- Joins a vacuum chamber's pump port to the elbow before its isolation valve, and carries a pressure gauge at the side. 200 a year.
- Datum: the line's horizontal axis, midway between the two neighbours' flange faces.
- Those faces are 85.0 apart. Both are KF25 to ISO 2861, and each joint's centring ring holds the faces 3.9 apart. The clamps reach 6 behind each flange face.
- The line's bore is 24 and should not be narrowed.
- Gauge: a stub 20 outside and 16 inside joins it at the middle, square to the axis and level. Its inner end stands 13 from the axis.
- Load: full vacuum inside, 0.101 MPa, and a gauge of 0.12 kg on the stub.
- It meets oxygen, argon, nitrogen and hydrogen, and must be leak-tight and easy to pump clean.

Two ring gaps of 3.9 leave 85.0 - 7.8 = 77.2 mm between this part's own faces. I turn it from 316 hollow bar with both KF25 flanges in one piece, so the only weld is the gauge stub's.

The tube is 28 outside and 24 inside. Vacuum stresses its 2 mm wall by only 0.101 x 14/2 = 0.7 MPa.

A 20 mm stub finds no seat on a 28 mm tube: 10 mm to the side of its middle the surface has fallen to 9.8 from the axis, and the stub must end at 13. The middle is therefore left as a boss 36 across. A seat of 20.1 milled into it is 5 deep at the crown and still 1.9 deep at the flanks, so the stub is located all round for welding. 

The boss is 28 long, about 4 beyond the seat at each end, and well clear of the clamps.

CAD program (OpenSCAD, mm):

```openscad
// Line tee, drawn on end: z is the line's horizontal axis, z = 0 is midway between the neighbours' faces, and the gauge's stub points to +x.

$fn = 96;

CAB_D = 460;
OUTLET_PROUD = 28;
CH_DEPTH = 270;
FLANGE_PROUD = 3;
// KF diameters: flange, recess, neck, inside
KF25 = [40, 26.2, 28, 24];
KF16 = [30, 17.2, 20, 16];
KF_RIM = 3;
KF_RECESS = 2.5;
KF_TAPER = 15;
KF_GAP = 3.9;
KF_LEG = 50;
KF16_SOCKET = KF16[2] + 0.1;
STUB_L = 28;
OUTLET_LEG = 58;
BACK_Y = CH_DEPTH - FLANGE_PROUD;
VALVE_Y = CAB_D + OUTLET_PROUD - OUTLET_LEG;
LINE_TEE_L = VALVE_Y - KF_LEG - BACK_Y - STUB_L - 2 * KF_GAP;
LINE_TEE_D = 36;
LINE_TEE_BOSS = 28;
LINE_TEE_SEAT = 13;
eps = 0.01;

// A flat-bottomed hole, down from z = 0.
module bore(d, depth) {
    translate([0, 0, -depth])
        cylinder(d = d, h = depth + eps);
}

// A KF flange with its face at z = 0, and its neck down to -length, not yet bored.
module kf_end(size, length) {
    flange = size[0] / 2;
    recess = size[1] / 2;
    neck = size[2] / 2;
    back = KF_RIM + (flange - neck) * tan(KF_TAPER);
    rotate_extrude()
        polygon([
            [0, -length], [neck, -length], [neck, -back],
            [flange, -KF_RIM], [flange, 0],
            [recess, 0], [recess, -KF_RECESS], [0, -KF_RECESS]
        ]);
}

half = LINE_TEE_L / 2;

difference() {
    union() {
        for (m = [0, 1])
            mirror([0, 0, m])
                translate([0, 0, half])
                    kf_end(KF25, half);
        cylinder(d = LINE_TEE_D, h = LINE_TEE_BOSS, center = true);
    }

    // Straight through
    cylinder(d = KF25[3], h = LINE_TEE_L + 2 * eps, center = true);

    // Side port: socket for the KF16 tube, and its bore
    translate([LINE_TEE_D / 2, 0, 0])
        rotate([0, 90, 0]) {
            bore(KF16_SOCKET, LINE_TEE_D / 2 - LINE_TEE_SEAT);
            bore(KF16[3], LINE_TEE_D / 2);
        }
}
```
